The flight controller of a multirotor has to float on soft mounts, away from the rotors' vibration. Design the deck that it sits on.

From the deck's centre: the controller is 32 mm wide and 45 mm long, and is stuck down in the middle on a 28 x 28 x 2 mm pad. Below, four M3 posts at radius 22.5, at 0°, 90°, 180° and 270°, carry a second deck with the radio receiver. Three gel mounts, 8 mm across, stand under the deck at radius 34, at 90°, 210° and 330°. Each has an M3 stud 6 mm long, which takes a 2.4 mm nut. Leads need somewhere to be tied. Cage ribs leave a radius of about 75 mm free.

Everything on the mounts weighs 62 g, and each mount gives 1.2 N/mm. Dry outdoor use, 100 a year.

The suspended mass is only 62 g, so this is a question of layout rather than strength. A 2 mm plate of phenolic laminate, routed from sheet, is light and insulates under the electronics. It also leaves 4 mm of each 6 mm stud for the 2.4 mm nut.

The disc is 56 mm across. The controller's corners lie at radius 27.6, so it just fits on it, and the post holes keep 3.9 mm of laminate outside them. Two of the posts' screws lie half under the controller's ends, so they need button heads: these are 1.65 mm high, in the 2 mm gap that the pad leaves under the controller, where a 3 mm cap head would foul. The gel mounts stand further out, at radius 34. Instead of a larger disc I add three ears, 10 mm wide, one for each mount. Their roots are rounded, since that is where they bend.

On these mounts the stack bounces at √(3 x 1,200 / 0.062) / 2π = 38 Hz. Four slots of 12 x 4 mm between the posts take cable ties for the leads.

The model, in build123d:

```python
"""Controller deck. The upper deck, with an ear for each gel mount"""

import math
from build123d import *

PLATE = 2
HOLE = 3.2
ARM_ANGLES = {"left": 210, "right": 330, "rear": 90}
HUB_CORNER = 4
DECK_D = 56
DECK_POST_R = 22.5
DECK_TIE_R = 22
ISOLATOR_R = 34
DECK_EAR = 10


def turned(point, angle):
    """A point of the plan, turned about the deck's centre."""
    return tuple(Vector(*point).rotate(Axis.Z, angle))[:2]


DECK_HOLES = [turned((DECK_POST_R, 0), angle) for angle in range(0, 360, 90)]
ISOLATOR_HOLES = [turned((ISOLATOR_R, 0), angle) for angle in ARM_ANGLES.values()]


def deck_sketch():
    with BuildSketch() as disc:
        Circle(DECK_D / 2)
        with Locations(*DECK_HOLES):
            Circle(HOLE / 2, mode=Mode.SUBTRACT)
        with PolarLocations(DECK_TIE_R, 4, 45):
            SlotOverall(12, 4, rotation=90, mode=Mode.SUBTRACT)  # for cable ties
    return disc.sketch


disc = deck_sketch()
with BuildPart() as deck:
    with BuildSketch() as outline:
        for angle in ARM_ANGLES.values():
            SlotCenterPoint(turned((DECK_D / 2, 0), angle), turned((ISOLATOR_R, 0), angle), DECK_EAR)
        Circle(DECK_D / 2 - 1, mode=Mode.SUBTRACT)
        add(disc)
        fillet(outline.vertices().filter_by(lambda v: abs(math.hypot(v.X, v.Y) - DECK_D / 2) < 0.01 and abs(v.Y) > 1), HUB_CORNER)
        with Locations(*ISOLATOR_HOLES):
            Circle(HOLE / 2, mode=Mode.SUBTRACT)
    extrude(amount=PLATE)

result = deck.part
```
